A floating work platform has two parallel base rails, 120 mm high, with inner faces 1,240 mm apart, and this member ties them together at seven places, 42 a year. Measured from mid-span, air cushions under the base can push up with 17 kN on one member at 369 mm to each side, while some members also carry a 550 mm air vessel on top, held down by a strap with M8 x 16 screws through 3 mm feet at 602 mm to one side and 2 mm to the other. Its top and bottom must be level with the rails, and nobody can reach inside once the base is closed.

The rails fix length and height: 1,240 mm and 120 mm. I choose S355 rectangular tube, 80 x 120 x 8, sawn square and welded between the rails.

The cushion load gives 17 kN x 251 mm = 4.3 kN m if the ends turn freely. Less a screw hole, the tube's section modulus is about 81 cm³, so the stress is 53 MPa. Strength alone would allow a thinner wall.

The strap screws decide the wall. With no access inside for nuts, the M8 threads go straight into the top wall, and 8 mm gives one diameter of engagement. The two holes are drilled and tapped in a jig at -602 and +2 mm. Members that carry no vessel get the same holes, so the shop makes one part.

CAD program (OpenSCAD, mm):

```openscad
// Cross member.

$fn = 96;

RAIL_W = 80;  // lies across
RAIL_H = 120;  // stands up
RAIL_WALL = 8;
BASE_W = 1400;
MEMBER_L = BASE_W - 2 * RAIL_W;
VESSEL_D = 550;
VESSEL_Y = -300;
STRAP_SCREW = 27;
STRAP_SCREW_Y = VESSEL_D / 2 + STRAP_SCREW;
SIDES = [-1, 1];
eps = 0.01;

module rounded_rectangle(w, h, r) {
    offset(r = r)
        offset(delta = -r)
            square([w, h], center = true);
}

// A length of box section along x, centred.
module sawn(w, h, wall, length) {
    rotate([90, 0, 90])
        linear_extrude(height = length, center = true)
            difference() {
                rounded_rectangle(w, h, 1.5 * wall);
                rounded_rectangle(w - 2 * wall, h - 2 * wall, 0.5 * wall);
            }
}

module cross_member() {
    difference() {
        sawn(RAIL_W, RAIL_H, RAIL_WALL, MEMBER_L);
        for (s = SIDES)
            translate([VESSEL_Y + s * STRAP_SCREW_Y, 0, RAIL_H / 2 - RAIL_WALL - eps])
                cylinder(h = RAIL_WALL + 2 * eps, d = 8);  // M8, for the straps
    }
}

cross_member();
```
